The cap of a paint spray head breaks the jet into drops and flattens it into a fan. Forward from the flat ring on which it sits (34 to 42 mm across), a nozzle nose of 23.94 mm with an O-ring reaches to 6, a cone follows it from 13 mm across at 6 to 8 mm at 14, and the 2.5 mm paint tip ends at 22.5. Atomizing air comes out of the nose; fan air arrives between nose and ring, and the two must not mix. A hand nut with a 42.4 bore and a 39.3 opening holds the cap. A 2 mm pin on a 19 mm radius stands 3 proud of the ring, midway between two fan directions 90 degrees apart, and must allow both, whichever way round the cap goes on. The cap is charged with the nozzle and washed in solvent. 500 are needed each year.

Sixteen small air holes decide the material: free-cutting brass drills cleanly, conducts the charge, and takes nickel against solvent and wear. The cap is turned with a full crown, and the mill then leaves two horns 8 mm wide.

A 24 mm bore slides over the nose's O-ring and parts the two airs. Atomizing air leaves through a 3.5 mm centre hole, 0.5 mm wide round the paint tip, and twelve holes of 0.7 mm. Fan air enters 3 mm blind holes drilled from the rear, so no plug is needed, and leaves by two 1.5 mm jets in each horn. The horns' faces lean 30 degrees, so the drill enters square and the jets point forward.

The flange is 42 mm across and 6 mm thick, for the nut. In its rear are two quarter-circle slots, 2.1 wide and 3.5 deep. The pin runs in either one and stops the cap at both fan directions.

The part in CadQuery (millimetres):

```python
"""Air cap. z runs forward along the spray; the face of the ring on which the cap sits is at z = 38."""

import math
import cadquery as cq


def sin(a): return math.sin(math.radians(a))


def cos(a): return math.cos(math.radians(a))


def tan(a): return math.tan(math.radians(a))


UP = (0, 0, 1)
DOWN = (0, 0, -1)
SIDES = (-1, 1)
FLAT = 180


def bore(at, along, d, depth, point=118, lead=0):
    """A hole from 'at' along 'along', which runs parallel to XZ. lead: what the drill clears before 'at' on a slanted face."""
    tip = depth + (d / 2 / tan(point / 2) if point < FLAT else 0)
    return (
        cq.Workplane(cq.Plane(origin=at, xDir=along, normal=(0, 1, 0)))
        .polyline([(-lead, 0), (-lead, d / 2), (depth, d / 2), (tip, 0)])
        .close()
        .revolve(360, (0, 0), (1, 0))
    )


def axial(z, way, d, to, point=118):
    return bore((0, 0, z), (0, 0, way), d, abs(to - z), point)


PIN_R = 19
PIN_ANGLE = 45
CAP_REAR, CAP_FLANGE, CAP_RIM, CAP_FACE, HORN_TIP = 38, 44, 53, 60, 68
CAP_D, CAP_FLANGE_D, CAP_FACE_D, HORN_W, HORN_ROOT, HORN_TOP, CAP_TURN = 39, 42, 12, 8, 9, 14.5, 90
NOSE_SEAL_D = 24
NOZZLE_FACE = 44
cap_outside = [(CAP_FLANGE_D - 0.6, CAP_REAR), (CAP_FLANGE_D, CAP_REAR + 0.3), (CAP_FLANGE_D, CAP_FLANGE), (CAP_D, CAP_FLANGE), (CAP_D, CAP_RIM),
               (CAP_D - 2, HORN_TIP - 2), (CAP_D - 6, HORN_TIP)]
cap_inside = [(NOSE_SEAL_D + 1.2, CAP_REAR), (NOSE_SEAL_D, CAP_REAR + 1), (NOSE_SEAL_D, NOZZLE_FACE + 2), (11, CAP_FACE - 6)]
cap_bores = [axial(CAP_REAR, 1, 11, CAP_FACE - 2, FLAT), axial(CAP_REAR, 1, 3.5, CAP_FACE + 0.5)]
HORN_FEED_R, JET_D, JET_ANGLE, JET_Z, PIN_SLOT_W, PIN_SLOT_DEPTH = 15.3, 1.5, 30, (61.5, 64), 2.1, 3.5  # the jets stand square to the horns' faces
HORN_FOOT = CAP_FACE - (HORN_ROOT - CAP_FACE_D / 2) * (CAP_FACE - CAP_RIM) / (CAP_D - CAP_FACE_D) * 2
HORN_SLOPE = (HORN_TOP - HORN_ROOT) / (HORN_TIP - HORN_FOOT)
cap_holes = [
    *[bore((s * HORN_FEED_R, 0, CAP_REAR), UP, 3, JET_Z[1] - CAP_REAR - 0.5) for s in SIDES],
    *[bore((r * cos(a), r * sin(a), CAP_FACE), DOWN, 0.7, 2.5) for a in range(0, 360, 60) for r in (3, 4.5)]]
cap_jets = [bore((s * r, 0, z), (s * cos(JET_ANGLE), 0, -sin(JET_ANGLE)), JET_D, (HORN_FEED_R - r) / cos(JET_ANGLE), lead=1)
            for s in SIDES for z in JET_Z for r in [HORN_ROOT + (z - HORN_FOOT) * HORN_SLOPE]]


def turned(outside):
    """A solid turned about z from (diameter, z) corners with rising z."""
    corners = [(d / 2, z) for d, z in outside] + [(0, outside[-1][1]), (0, outside[0][1])]
    return cq.Workplane("XZ").polyline(corners).close().revolve(360, (0, 0), (0, 1))


def polar(r, a, along=0):
    """The point at radius r and angle a, moved 'along' the tangent."""
    return r * cos(a) - along * sin(a), r * sin(a) + along * cos(a)


cap = turned([(2 * CAP_D, CAP_REAR), (2 * CAP_D, CAP_RIM), (CAP_D, CAP_RIM), (CAP_FACE_D, CAP_FACE)])
horn = (
    cq.Workplane("XZ")
    .polyline([(HORN_ROOT - 3 * HORN_SLOPE, HORN_FOOT - 3), (HORN_ROOT, CAP_FLANGE), (CAP_D, CAP_FLANGE), (CAP_D, HORN_TIP), (HORN_TOP, HORN_TIP)])
    .close()
    .extrude(HORN_W / 2, both=True)
)
cap = cap.union(horn).union(horn.mirror("YZ"))
cap = cap.intersect(turned(cap_outside)).cut(turned(cap_inside))

# the pin's quarter turn, whichever way round the cap goes on
start, middle, end = PIN_ANGLE - CAP_TURN, PIN_ANGLE - CAP_TURN / 2, PIN_ANGLE
inner, outer = PIN_R - PIN_SLOT_W / 2, PIN_R + PIN_SLOT_W / 2
pin_slot = (
    cq.Workplane("XY", origin=(0, 0, CAP_REAR))
    .moveTo(*polar(outer, start))
    .threePointArc(polar(outer, middle), polar(outer, end))
    .threePointArc(polar(PIN_R, end, PIN_SLOT_W / 2), polar(inner, end))
    .threePointArc(polar(inner, middle), polar(inner, start))
    .threePointArc(polar(PIN_R, start, -PIN_SLOT_W / 2), polar(outer, start))
    .close()
    .extrude(PIN_SLOT_DEPTH)
)
cap = cap.cut(pin_slot).cut(pin_slot.rotate((0, 0, 0), (0, 0, 1), 180))

for hole in cap_bores + cap_holes + cap_jets:
    cap = cap.cut(hole)

result = cap
```
